Battery modules slide forward out of a cabinet's top row, and three crossbars under the top frame must keep them from tipping as they come; 3,000 bars a year, indoors. The frame's underside has an opening 460 mm wide between uprights 524 apart, and the bars hang across it, centred 135, 390 and 645 behind the shelf's front edge. Runners on the modules pass 24.5 below that underside. A 25.2 kg module drawn out and let go with its centre 208 in front of the shelf's edge, and its runners' ends 110 behind it, presses up on the front bar with 247 N × 208/110 = 467 N.

To stop a module before it tilts noticeably, the bar must hang close over its runners. A hat section 23 deep leaves them 1.5 mm, and its crown, 50 wide over the rounded edges, gives them a smooth face to slide under. The two 15 mm brims lie against the frame, so an upward push seats the bar instead of pulling at its welds.

At 514 long it laps the frame by 27 at each side of the opening and stays 5 clear of the uprights. With the whole 467 N in the middle of 460 mm, the moment is 54 N·m; the section's 1.48 cm³ makes that 36 MPa, and the bar bends about 0.2 mm. DC01 sheet of 2 mm is ample for this.

Each bar is a laser-cut strip with four bends, which needs no special tool at 3,000 a year. It is welded in and powder coated with the frame.

The model, in build123d:

```python
"""Top stiffener. Hangs as low as a tenth shelf's stiffener would, and keeps the top row's units from tipping.
Drawn upside down: z = 0 is the frame's underside, and the crown points toward +z."""

import math
from build123d import *

TOP = 1986
TOP_T = 3
ROWS = 9
ROW_PITCH = 185
FIRST_SHELF = 312
SHELF_Z = [FIRST_SHELF + ROW_PITCH * row for row in range(ROWS)]
SHELF_T = 2
STIFFENER_L = 514
STIFFENER_D = 15
STIFFENER_T = 2
HAT_CROWN, HAT_BRIM = 50, 15
TOP_RIB_D = TOP - TOP_T - (SHELF_Z[-1] + ROW_PITCH - SHELF_T - STIFFENER_D)


def strip(start, heading, steps, t):
    """Section of sheet t thick, left of a line of flats (lengths) and bends (angle, inside radius)."""
    at, way = Vector(*start), Vector(1, 0).rotate(Axis.Z, heading)
    left = way.rotate(Axis.Z, 90)
    edges = [Edge.make_line(at, at + left * t)]
    for step in steps:
        if isinstance(step, tuple):
            angle, r = step
            centre = at + left * (r + t if angle > 0 else -r)
            for arm in (at - centre, at + left * t - centre):
                edges.append(Edge.make_three_point_arc(*(centre + arm.rotate(Axis.Z, angle * f) for f in (0, 0.5, 1))))
            at, way, left = centre + (at - centre).rotate(Axis.Z, angle), way.rotate(Axis.Z, angle), left.rotate(Axis.Z, angle)
        else:
            edges += [Edge.make_line(p, p + way * step) for p in (at, at + left * t)]
            at += way * step
    section = Face(Wire([*edges, Edge.make_line(at, at + left * t)]))
    return section if section.normal_at().Z > 0 else -section


def folded(corners, t, radius=None):
    """Section of sheet t thick, left of the line through the corners; the inside radius is t, the one given, or a corner's third number."""
    legs = [Vector(*b[:2]) - Vector(*a[:2]) for a, b in zip(corners, corners[1:])]
    steps, used = [], 0
    for corner, a, b in zip(corners[1:], legs, legs[1:]):
        turn, r = math.atan2(a.cross(b).Z, a.dot(b)), (*corner, radius or t)[2]
        setback = (r + t if turn > 0 else r) * math.tan(abs(turn) / 2)
        steps += [a.length - used - setback, (math.degrees(turn), r)]
        used = setback
    return strip(corners[0], math.degrees(math.atan2(legs[0].Y, legs[0].X)), [*steps, legs[-1].length - used], t)


def hat(crown, brim, depth, t, radius=None):
    """A hat section with its brims on v = 0 and its crown toward +v; outside sizes."""
    inner, outer = crown / 2 - t, crown / 2 + brim
    return folded([(-outer, 0), (-inner, 0), (-inner, depth - t), (inner, depth - t), (inner, 0), (outer, 0)], t, radius)


with BuildPart() as rib:
    extrude(Plane.YZ * hat(HAT_CROWN, HAT_BRIM, TOP_RIB_D, STIFFENER_T), STIFFENER_L / 2, both=True)

result = rib.part
```
